A drone's clockwise rotors, seen from above, each need a two-bladed propeller that lifts 8.1 N at 7,300 rpm on 0.135 N m of torque; 4,000 are wanted a year. It drops over an M6 stud onto a flat seat 12 mm across, and a nut 12 mm across flats clamps it from above; the nut's thread is reached if the hub is 6 to 8 mm thick. A camera deck begins 151 mm from the axis, and the disc must stay well clear of it. Expect grass strikes, dry weather and frequent replacement.

Twisted blades in thousands, cheap enough to break, mean injection moulding. PA6-GF30 is stiff enough to hold its pitch. I choose a disc of 254 mm, which stays 24 mm clear of the deck, and a pitch of about 114 mm: at 70 mm radius the blade stands at 14.5°, and 2π × 70 × tan 14.5° gives 114 mm. Lift is to be confirmed on a thrust stand.

The blade is widest there, 25.5 mm in plan, and narrows to 9 mm at the tip. Thickness falls from about 3 mm near the hub to 1.2 mm, which keeps mass off the tips. For an even blade the pull at the root is ρω²r²/2, about 6 MPa. Lift adds bending there: 4 N × 70 mm on about 9 mm³, or 31 MPa. Together that is 37 MPa, where damp PA6-GF30 breaks at about 100 MPa. Edges are 0.7 mm thick so that the mould fills.

The hub is 13 mm across and 7 mm thick. The plastic enters on the axis and feeds both blades alike; drilling the 6.1 mm bore then removes the gate.

The model, in FreeCAD:

```python
"""Propeller CW."""

import FreeCAD as App
import Part
from FreeCAD import Vector

SIDES = (1, -1)
BLADE = [(0, 3, 3.5, -3, 3.5, 4), (10, 6.6, 5.5, -2.8, 1.4, 3.6), (20, 9.2, 5.9, -2.9, -0.3, 3.1), (30, 10.5, 5.9, -5.2, -1.8, 2.8), (40, 11.5, 5.9, -9, -2.7, 2.5),
         (50, 12.2, 5.8, -11.7, -2.8, 2.3), (60, 12.6, 5.6, -12.7, -2.1, 2.2), (70, 12.7, 5.4, -12.8, -1.2, 2), (80, 12.4, 5.2, -12.2, -0.4, 1.9), (90, 11.7, 5, -11.2, 0.4, 1.8),
         (100, 10.6, 4.7, -9.8, 1, 1.6), (110, 9, 4.4, -8, 1.6, 1.5), (119, 7.1, 4.1, -6.2, 2.1, 1.3), (127, 4.3, 3.8, -4.5, 2.5, 1.2)]
BLADE_EDGE, BLADE_CAMBER = 0.7, 0.035
HUB_D, HUB_H, HUB_BORE = 13, 7, 6.1  # the bore is drilled after moulding, for the M6 stud


def camber_line(row, share):
    """A point of the blade's mean line, from the leading edge (0) to the trailing edge (1)."""
    r, y_lead, z_lead, y_trail, z_trail, _ = row
    arch = 4 * share * (1 - share) * BLADE_CAMBER * (y_lead - y_trail) * min(r / 30, 1)
    return Vector(r, y_lead + (y_trail - y_lead) * share, z_lead + (z_trail - z_lead) * share + arch)


def blade_section(row):
    fullness = {0: 0, 0.1: 0.55, 0.3: 1, 0.55: 0.87, 0.8: 0.45, 1: 0}
    back, face = ([camber_line(row, share) + Vector(0, 0, s * (BLADE_EDGE + (row[5] - BLADE_EDGE) * full) / 2) for share, full in fullness.items()] for s in SIDES)

    def curve(points):
        spline = Part.BSplineCurve()
        spline.interpolate(Points=points, Parameters=[float(share) for share in fullness])
        return spline.toShape()

    return Part.Wire([curve(back), Part.makeLine(back[-1], face[-1]), curve(face), Part.makeLine(face[0], back[0])])


def make_propeller_ccw():
    blade = Part.makeLoft([blade_section(row) for row in BLADE], True, False, False, 8)
    blade = blade.cut(Part.makeCylinder(HUB_D / 2 - 1.5, 30, Vector(0, 0, -15)))

    hub = Part.makeCone(HUB_D / 2 - 0.06, HUB_D / 2, HUB_H / 2)
    hub = hub.fuse(Part.makeCone(HUB_D / 2, HUB_D / 2 - 0.06, HUB_H / 2, Vector(0, 0, HUB_H / 2)))
    hub = hub.cut(Part.makeCylinder(HUB_BORE / 2, HUB_H + 2, Vector(0, 0, -1))).removeSplitter()

    blades = [blade.rotated(Vector(0, 0, 0), Vector(0, 0, 1), angle) for angle in (0, 180)]
    return hub.multiFuse(blades).removeSplitter()


propeller = make_propeller_ccw().mirror(Vector(0, 0, 0), Vector(0, 1, 0))

result = propeller
Part.show(result)
```
